This is the pressure tube of a small foot-pumped lifting ram. One end screws into a valve block, M36 x 1.5 in a socket 18 mm deep, whose first 3 mm are widened for the reservoir and have no thread, against a copper washer 30 x 34 x 1.5 mm; the other takes a nut with the same thread, 14 mm deep, that bottoms on the tube, and the socket's floor and the nut's floor must end up 140 mm apart. A 20 mm long piston for a 30 mm bore, with an O-ring that stands 31.2 mm across when free, travels 95 mm from the socket's floor, until a 28 mm collar behind it, which ends 45 mm from the piston's front, meets the nut. Pressure reaches 232 bar, and the ram can hit the nut with 16.4 kN. The tube stands in the oil reservoir, whose ports limit it to 41 mm outside, and the space behind the piston must breathe into that oil. 2,000 a year.

Less the washer, the tube is 138.5 mm long. Outside it is 38 mm, but the thread reliefs cut it to 33.8 mm, and that is where it is weakest: at 232 bar the hoop stress is 23.2 x (16.9² + 15²) / (16.9² - 15²) = about 195 MPa. S355 carries it. Hitting the nut adds 16,400 / 190 = 86 MPa lengthwise.

The piston's seal goes in from the nut's end, so the bore opens to 31.8 mm there, wider than the free O-ring. A 3 mm vent hole sits 114 mm up, at the rod-side edge of the fully extended piston. It opens into a groove with gentle ramps, so that the seal passes it at assembly without touching a sharp edge.

The tube is turned and threaded, and the bore is honed for the seal.

The model, in CadQuery:

```python
"""Cylinder. Six turns of each fine thread engage, and bear twice what the tube does.
z = 0 is the end on the copper washer, 1.5 mm above the socket's floor."""

import cadquery as cq

BORE = 30
STROKE = 95
CYLINDER_D = 38
CYLINDER_THREAD = 36
THREAD_L = 16
NOSE_L = 3
RELIEF_L = 3.5
MOUTH_D, MOUTH_L, VENT_D, VENT_AT = 31.8, 3, 3, 114  # lead-in and vent groove are wider than the piston's seal
COPPER_T = 1.5
COLLAR_L = 45
CYLINDER_L = COLLAR_L + STROKE - COPPER_T


def turned(*profile):
    """A half section of (diameter, z) points, revolved about z."""
    return (
        cq.Workplane("XZ")
        .polyline([(d / 2, z) for d, z in profile])
        .close()
        .revolve(360, (0, 0, 0), (0, 1, 0))
    )


def threaded_end(d, length):
    """A plain nose, a fine thread and its relief, from z = 0."""
    root = d - 2.2
    return [(root, 0), (root, NOSE_L), (d, NOSE_L + 1.1), (d, length - RELIEF_L), (root, length - RELIEF_L), (root, length)]


def vent_groove():
    """A groove with gentle ramps, in which the piston's seal passes the vent without touching its edge."""
    return [(BORE, VENT_AT + 5), (MOUTH_D, VENT_AT + 2), (MOUTH_D, VENT_AT - 2), (BORE, VENT_AT - 5)]


end = [*threaded_end(CYLINDER_THREAD, THREAD_L + NOSE_L), (CYLINDER_D, THREAD_L + NOSE_L)]
body = turned(
    (BORE, 0),
    *end,
    *[(d, CYLINDER_L - z) for d, z in end[::-1]],
    (MOUTH_D, CYLINDER_L),
    (BORE, CYLINDER_L - MOUTH_L),
    *vent_groove(),
)

# vents the rod side to the reservoir
vent = cq.Workplane("XZ", origin=(0, 0, VENT_AT)).circle(VENT_D / 2).extrude(CYLINDER_D / 2)

result = body.cut(vent)
```
